A toy robot's left forearm needs its outer half shell, 100,000 a year, to hold the elbow's gearbox and turn on the upper arm; x runs outward from the seam, y forward, z up from the elbow axis along x. The upper arm's barrel, 17.5 mm in radius, ends at x = 15.9, then a 9 mm pivot reaches x = 20.3, and a lug (y −4 to 6, z 9.2 to 10.8, out to x = 20) must stop the elbow less than 4.3° past straight with 116 N, while it bends freely to 90°. The gearbox reaches x = 11.5 (13.6 at three 3.9 mm pips, all above z = −42), from z = −17 to −57 and 16.5 mm to each side, leaning back by 3°; the inner half's tubes, 4.3 mm inside, end at x = 5.2 at (15.8, −23.5) and x = 4.2 at (11.5, −61.3) and (−13, −61.3); the hand's neck, y ±11 and out to x = 2.8, enters at z = −69, and a 12.3 mm cap and two trim studs of 7.9 and 4.5 mm, on one bar, show outside at (−6, −27) and (−7, −36.5).

The stop sets the hardest demand. A rib in the hub faces the lug end on and is turned by 2°, so the elbow stops 2° past straight. The two overlap by 1.1 × 3.75 mm: 116 / 4.1 = 28 MPa, where ABS yields at about 42.

ABS also suits the visible skin. The shell is 2 mm thick and leaves the mould along x. The hub is open above and in front, where the upper arm passes through the 90° of bend. Its pivot runs in a 9.05 mm bore inside a 12.2 mm boss.

Ribs at z = −44 and −53 have notches that follow the gearbox's outline, lean included, with 0.1 mm over it. They hold the box in y and outward. A third rib, at y = −2, stops its lower end, and the inner half's ribs keep it from moving inward or up, so it needs no screws of its own.

Three 4 mm bosses enter the inner half's tubes and take 2 mm screws. A notch in the end wall takes this side of the hand's neck. The cap lies in a shallow seat, with a hole for its stud, and the two trim studs come through from inside.

CAD program (CadQuery, mm):

```python
"""Left forearm outer. It is drawn as the right one, with x outward from the seam, and then mirrored: in the result outward is -x."""

import math
import cadquery as cq

X, Z = cq.Vector(1, 0, 0), cq.Vector(0, 0, 1)
WALL = 2.0  # shells
RIB = 1.1  # at its top
DRAFT, CORE_DRAFT = 1.5, 0.55  # degrees, on the skin and in cored holes
PLAY = 0.15  # beside what is trapped in a moulding, and across what runs in one
FAR = 130  # longer than any piece is deep


def tan(degrees):
    return math.tan(math.radians(degrees))


def level(h):
    """The workplane at height h over the seam: outlines are (y, z)."""
    return cq.Workplane("YZ", origin=(h, 0, 0))


def rect(u0, u1, v0, v1, r=0.0):
    return [(u0, v0, r), (u1, v0, r), (u1, v1, r), (u0, v1, r)]


def outline(plane, corners, inset=0.0):
    """A closed outline on a workplane through corners (u, v, radius), moved inward by inset."""
    flat = [cq.Vector(u, v) for u, v, _ in corners]
    hand = math.copysign(1, sum(a.cross(b).z for a, b in zip(flat, flat[1:] + flat[:1])))
    wire = plane
    for k, (corner, (_, _, r)) in enumerate(zip(flat, corners)):
        before, after = (corner - flat[k - 1]).normalized(), (flat[(k + 1) % len(flat)] - corner).normalized()
        turn = hand * math.atan2(before.cross(after).z, before.dot(after))
        inward = Z.cross(before + after).normalized() * hand
        corner = corner + inward * (inset / math.cos(turn / 2))
        r = r and max(r - math.copysign(1, turn) * inset, 0.25)
        leg = r * abs(math.tan(turn / 2))
        bulge = inward * math.copysign(r / math.cos(turn / 2) - r, turn)
        start, middle, end = ((p.x, p.y) for p in (corner - before * leg, corner + bulge, corner + after * leg))
        wire = wire.lineTo(*start) if k else wire.moveTo(*start)
        if r:
            wire = wire.threePointArc(middle, end)
    return wire.close()


def pad(corners, h0, h1, draft, inset=0.0):
    """The outline drawn from h0 to h1. It narrows on the way by draft; a negative draft widens it."""
    start = outline(level(h0), corners, inset).val()
    end = outline(level(h1), corners, inset + abs(h1 - h0) * tan(draft)).val()
    return cq.Workplane(obj=cq.Solid.makeLoft([start, end], True))


def post(at, d, h0, h1, draft=0.0):
    """A round post or hole, d across at h0. It narrows toward h1 by draft; a negative draft widens it."""
    plane = cq.Plane((h0, *at), (0, 1, 0), (h1 - h0, 0, 0))
    if not draft:
        return cq.Workplane(plane).circle(d / 2).extrude(abs(h1 - h0))
    cone = cq.Solid.makeCone(d / 2, d / 2 - abs(h1 - h0) * tan(draft), abs(h1 - h0))
    return cq.Workplane(obj=cone.moved(plane.location))


def bore(at, d, mouth, end):
    """A cored hole, d across at its end, that widens toward its mouth."""
    return post(at, d, end, mouth, -CORE_DRAFT)


def turned(profile, inset=0.0):
    """A revolve of corners (r, h, radius) about the x axis. Its skin is moved inward by inset."""
    section = cq.Workplane(cq.Plane((0, 0, 0), (0, 0, -1), (0, -1, 0)))
    corners = [(r or -inset, h, round_) for r, h, round_ in profile]
    return outline(section, corners, inset).revolve(360, (0, 0), (0, 1))


def even(rows, pitch):
    """Rows at even steps, on curves that pass through the given ones and never overshoot them."""
    steps = [math.hypot(b[0] - a[0], max(abs(v - u) for u, v in zip(a[1:], b[1:]))) for a, b in zip(rows, rows[1:])]
    rates = [[(v - u) / h for u, v in zip(a, b)] for a, b, h in zip(rows, rows[1:], steps)]
    slopes = [rates[0], *([2 * p * q / (p + q) if p * q > 0 else 0 for p, q in zip(a, b)] for a, b in zip(rates, rates[1:])), rates[-1]]
    out, count = [], max(round(sum(steps) / pitch), 5)
    for i in range(count + 1):
        s, k = i * sum(steps) / count, 0
        while k < len(steps) - 1 and s > steps[k]:
            s, k = s - steps[k], k + 1
        t, h = s / steps[k], steps[k]
        out.append([(1 + 2 * t) * (1 - t) ** 2 * a + t * (1 - t) ** 2 * h * p + t * t * (3 - 2 * t) * b + t * t * (t - 1) * h * q
                    for a, b, p, q in zip(rows[k], rows[k + 1], slopes[k], slopes[k + 1])])
    return out


def flank(rows, inset, start, end, crown=0.0, crease=3.0, belly=0.5, pitch=7, blunt=15):
    """One side of a sculpted link, lofted through rows (v, u0, u1, h0, h1, c0, c1) and moved inward by inset.

    At v the seam runs from u0 to u1; the side rises to h0 and h1 at two creases, which lie c0 and c1 in from the seam's ends.
    crown bulges the face between the creases, crease is their breadth and belly the share of the height at which the rims bend over.
    start and end (along, across, high) round the two ends off, up to an edge of blunt degrees.
    The body reaches a little below its seam, where the piece is cut off.
    """
    below = -2 - 0.2 * inset
    cages = [[cq.Vector(u0, below), cq.Vector(u0 + belly * h0 * tan(2 * DRAFT), belly * h0), cq.Vector(u0 + c0, h0),
              cq.Vector((u0 + c0 + u1 - c1) / 2, (h0 + h1) / 2 + 2 * crown),
              cq.Vector(u1 - c1, h1), cq.Vector(u1 - belly * h1 * tan(2 * DRAFT), belly * h1), cq.Vector(u1, below)]
             for _, u0, u1, h0, h1, c0, c1 in rows]
    levels = []
    for k, cage in enumerate(cages):
        a, b = max(k - 1, 0), min(k + 1, len(rows) - 1)
        normals = [X, *((q - p).normalized().cross(Z) for p, q in zip(cage, cage[1:])), X * -1]
        moved = []
        for i, p in enumerate(cage):
            inward = (normals[i] + normals[i + 1]).normalized() if 0 < i < 6 else normals[i + i // 6]
            slope = (cages[b][i] - cages[a][i]).dot(inward) / (rows[b][0] - rows[a][0])
            moved.append(p + inward * (inset * math.hypot(1, slope) / inward.dot(normals[i])))
        levels.append((rows[k][0], moved))
    for way, radii in ((1, start), (-1, end)):
        (v, cage), *rest = levels[::way]
        along, across, high = (max(r - inset, 0.6) for r in radii)
        middle, half, top = (cage[0].x + cage[6].x) / 2, (cage[6].x - cage[0].x) / 2, cage[3].y
        cap = [(v + way * (inset + along * (math.cos(math.radians(blunt)) - math.cos(a))),
                [cq.Vector(middle + (p.x - middle) * (1 - across * (1 - math.sin(a)) / half),
                           min(p.y, p.y * (1 - high * (1 - math.sin(a)) / top))) for p in cage])
               for a in (math.radians(blunt + (90 - blunt) * k / 5) for k in range(6))]
        levels = (cap + rest)[::way]
    stations = even([[v, *(n for p in cage for n in (p.x, p.y))] for v, cage in levels], pitch)
    sections = []
    for v, *numbers in stations:
        share = (v - rows[0][0]) / (rows[-1][0] - rows[0][0])
        lean = tan(1) * (1 - 2 * share)  # the draft of both ends
        a, b, c, d, e, f, g = (cq.Vector(h, u, v + lean * h) for u, h in zip(numbers[::2], numbers[1::2]))
        reach = max(crease - 0.5 * inset, 0.6)
        c0, c1, e0, e1 = (p + (q - p).normalized() * min(reach, 0.6 * (q - p).Length) for p, q in ((c, b), (c, d), (e, d), (e, f)))
        curves = [(a, b, c0), (c0, c, c1), (c1, d, e0), (e0, e, e1), (e1, f, g)]
        sections.append(cq.Wire.assembleEdges([*(cq.Edge.makeBezier(list(curve)) for curve in curves), cq.Edge.makeLine(g, a)]))
    return cq.Workplane(obj=cq.Solid.makeLoft(sections))


def rib(a, b, top, thick=RIB):
    """A rib from a to b, thick at height top, that runs on into the shell."""
    a, b = cq.Vector(*a), cq.Vector(*b)
    aside = Z.cross((b - a).normalized()) * (thick / 2)
    corners = [(p.x, p.y, 0) for p in (a - aside, b - aside, b + aside, a + aside)]
    return pad(corners, top, top + 55, -0.6)


def nest(corners, depth, draft=1.0):
    """An opening or seat that has this outline at depth, and widens toward the seam."""
    return pad(corners, depth, -25, -draft)


SCREW_D, SCREW_PILOT = 2.0, 1.58  # small screw


def thread_boss(at, top):
    """A boss from height top into the shell, with its pilot hole."""
    pilot = post(at, SCREW_PILOT, top - 0.1, top + 10.5 * SCREW_PILOT, CORE_DRAFT)
    return post(at, 2 * SCREW_D, top, top + 55, -0.6).cut(pilot)


MODULE = 0.5
AXLE_GEAR, ELBOW_WHEEL = 40, 56  # teeth
BOX_HALF = 9.0
ELBOW_BOX = [(-12, -12, 0), (2, -12, 6), (15, -16.5, 6), (32.7, -16.5, 1.5), (32.7, 16.5, 1.5), (15, 16.5, 6), (2, 12, 6),
             (-12, 12, 0)]
IDLER_REACH = MODULE * (ELBOW_WHEEL + AXLE_GEAR) / 2


def hub(r, h, slope, deep):
    """The profile of a barrel whose end is bevelled to r."""
    return [(0, -6, 0), (r + slope + 0.6, -6, 0), (r + slope, h - deep, 2.5), (r, h, 2.5), (0, h, 0)]


BARREL_HALF = 15.9
ELBOW_BOX_X, ELBOW_BOX_TURN = 2.5, -3  # the gearbox's place in the forearm
ELBOW_PIVOT_D, ELBOW_PIVOT_END = 9, 20.3
ELBOW_STOP_LEVER, ELBOW_OVERRUN = 10, 2  # height of the upper arm's lug and of the rib that meets it, over the elbow's axis; degrees past straight at which they meet
ELBOW_LUG_Y = (-4, 6)
WRIST_Z = -69
FOREARM_ROWS = [(WRIST_Z, -20.5, 18.5, 15.5, 15.5, 5, 5), (-50, -26, 22, 19.3, 19.3, 7, 6), (-27, -28, 22.5, 20.5, 20.5, 7, 5),
                (-4, -26, 19.5, 19.6, 19.6, 6, 4)]
FOREARM_SEAM = [(15.8, -23.5, 4), (11.5, -61.3, 3), (-13, -61.3, 3)]
FOREARM_RIBS = (-44, -53)
ELBOW_HUB_R, ELBOW_HUB, ELBOW_CAP_D = 16, 23.5, 12.5
CAP_SEAT = ELBOW_HUB - 0.8
CAP_STUD = 2.4
DOTS, DOT_SEAT = [((-6, -27), 8, 22.2), ((-7, -36.5), 4.6, 21.9)], 17.6  # place, diameter, height
HAND_X = -4
NECK_HALF = (6.8, 11)


def forearm_skin(t):
    side = flank(FOREARM_ROWS, t, (2, 2, 2), (5, 4, 1.2), crown=1.5, crease=3, belly=0.55, pitch=5)
    return side.union(turned(hub(ELBOW_HUB_R - 3, ELBOW_HUB, 3, 3), t))


# In the forearm: the output points to the elbow, and the lid to the body.
elbow_box_place = (cq.Location((0, 0, 0), (1, 0, 0), ELBOW_BOX_TURN)
                   * cq.Plane((ELBOW_BOX_X, 0, -IDLER_REACH), (0, 0, -1), (-1, 0, 0)).location)
ground = [(*(elbow_box_place * cq.Location((x, y, 0))).toTuple()[0][1:], r) for x, y, r in ELBOW_BOX]
seat = pad(ground, BOX_HALF + 0.1 + ELBOW_BOX_X, -5, -0.6, -0.15)

top = 3 + ELBOW_BOX_X
ribs = [rib((-32, z), (28, z), top).cut(seat) for z in FOREARM_RIBS]
ribs.append(rib((-2, -64), (-2, -52), top + 2).cut(seat))
ribs.append(rib((ELBOW_LUG_Y[0], ELBOW_STOP_LEVER), (-ELBOW_HUB_R, ELBOW_STOP_LEVER), BARREL_HALF)
            .rotate((0, 0, 0), (1, 0, 0), ELBOW_OVERRUN))
bosses = [thread_boss((u, v), meet) for u, v, meet in FOREARM_SEAM]

kept = cq.Workplane()
for body in bosses + ribs:
    kept = kept.add(body)

# The half shell: the skin less its room, with the ribs and the bosses of its seam
beyond = level(0).rect(1000, 1000).extrude(-FAR)
piece = forearm_skin(0).cut(beyond).cut(forearm_skin(WALL).cut(kept))

# For the upper arm at any bend, and for the hand's neck
fork = [(-17.9, 25, 0), (-17.9, -8, 9), (-8, -17.9, 17), (8, -17.9, 0), (11.5, -15.5, 0), (35, -15.5, 0), (35, 25, 0)]
neck = rect(-NECK_HALF[1] - PLAY, NECK_HALF[1] + PLAY, WRIST_Z - 4, WRIST_Z + 3)
piece = piece.cut(nest(fork, BARREL_HALF + 0.35, 0.6)).cut(nest(neck, NECK_HALF[0] + PLAY + HAND_X))

piece = (
    piece
    .union(post((0, 0), ELBOW_PIVOT_D + 3.2, BARREL_HALF + 0.25, ELBOW_HUB - 1.5, -0.6))
    .cut(bore((0, 0), ELBOW_PIVOT_D + 0.05, 10, ELBOW_HUB - WALL))
    .cut(level(ELBOW_HUB - 0.6).circle(10.2).circle(9).extrude(3.6))
    .cut(post((0, 0), ELBOW_CAP_D, CAP_SEAT, 30))
    .cut(post((0, 0), CAP_STUD + PLAY, ELBOW_PIVOT_END, 30))
)

for at, d, high in DOTS:
    piece = piece.union(post(at, d + 2.6, DOT_SEAT + 1.3, high - 1.2))
for at, d, _ in DOTS:
    piece = piece.cut(post(at, d, DOT_SEAT, 30, CORE_DRAFT))

result = piece.mirror("YZ")
```
